Inside a hollow guide post, a lead screw's nut must raise an instrument's head by 200 mm. This part carries the nut's push up to the head. Heights are from the nut's shoulder, with the head down.

- The nut has an M24 x 1.5 male nose, 24 mm long, above its shoulder.
- The head's flat cap rests at 298 mm. The part may push it but must never pull it down.
- The push is 900 N at most, and the nut's friction turns with 1.6 N m.
- A fixed key, 4.9 mm across, stops that turning. Its middle is at 277.5 mm and its tip is 12.6 mm from the axis. The part slides past it for the whole stroke.
- The post's bore is 32 mm.
- The 16 mm lead screw, which has a right-hand thread, and a 19 mm washer on its end must pass inside.
- 200 pieces a year.

The part is a strut with a thread at one end and a plain face at the other. The plain face matters: the cap only lies on it, so nothing can pull the head down.

I turn it from 6061-T6, 30 mm outside and 20 inside, 298 mm long. That leaves 1 mm to the post and 0.5 mm round the washer. Under 900 N the wall carries about 3.5 MPa at the thread, its smallest section, so the size comes from the room.

The M24 x 1.5 thread is 27 mm long, with 4 mm of core bore behind it for the tool to run out. A milled keyway, 5 mm wide and 3 deep, clears the key's tip by 0.6 mm and leaves 2 mm of wall. It runs out at the top and ends 2 mm beyond the key's place at full lift.

Lifting turns the nut the way that unscrews its M24 thread. Against its 1.6 N m, friction at the shoulder may hold only 1.2 N m under the full push (0.1 x 900 N x 13.3 mm). So both threads are degreased and joined with medium-strength threadlocker. It goes on the lower half of the nose, to keep it off the lead screw. Over those 12 mm, 1.6 N m asks less than 0.2 MPa of it, and it holds several.

CAD program (OpenSCAD, mm):

```openscad
// Push tube. M24 x 1.5 takes the lift nut, with medium-strength threadlocker,
// since lifting turns the nut the way that unscrews it. The head's cap only lies
// on its upper end: it can push the head up, but never pull it down.

$fn = 96;
eps = 0.01;

GAUGE = 2;
DECK = 50;
STROKE = 200;
COLUMN_Z = DECK - GAUGE;
COLUMN_L = 375;
POST_L = 370;
RING_PILOT_L = 13;
POST_NECK_L = 21;
LIFT_NUT_Z = 103;
LIFT_NUT_L = 22;
LIFT_NUT_NOSE = 24;
PUSH_D = 30;
PUSH_BORE = 20;
PUSH_NUT_THREAD = 24;
FINE = 1.5;
PUSH_THREAD_L = LIFT_NUT_NOSE + 3;
PUSH_CORE_L = LIFT_NUT_NOSE + 7;
PUSH_Z = LIFT_NUT_Z + LIFT_NUT_L;
CAP_Z = COLUMN_Z + COLUMN_L;
LIFT_KEY_D = 5;
KEYWAY_DEPTH = 3;
LIFT_KEY_Z = COLUMN_Z + POST_L - POST_NECK_L + (RING_PILOT_L - 2) / 2;
KEYWAY_FROM = LIFT_KEY_Z - PUSH_Z - STROKE - 2;

length = CAP_Z - PUSH_Z;
core = PUSH_NUT_THREAD - FINE;
edge = 0.5;

module tube() {
    rotate_extrude()
        polygon([
            [PUSH_NUT_THREAD / 2, 0],
            [PUSH_D / 2 - edge, 0],
            [PUSH_D / 2, edge],
            [PUSH_D / 2, length - edge],
            [PUSH_D / 2 - edge, length],
            [PUSH_BORE / 2, length],
            [PUSH_BORE / 2, PUSH_CORE_L],
            [core / 2, PUSH_CORE_L],
            [core / 2, PUSH_THREAD_L],
            [PUSH_NUT_THREAD / 2, PUSH_THREAD_L]
        ]);
}

// Round at its lower end, open at the top of the tube.
module keyway() {
    translate([PUSH_D / 2 - KEYWAY_DEPTH, 0, 0])
        rotate([90, 0, 90])
            linear_extrude(KEYWAY_DEPTH + eps)
                hull()
                    for (z = [KEYWAY_FROM, length + LIFT_KEY_D])
                        translate([0, z])
                            circle(d = LIFT_KEY_D);
}

difference() {
    tube();
    keyway();
}
```
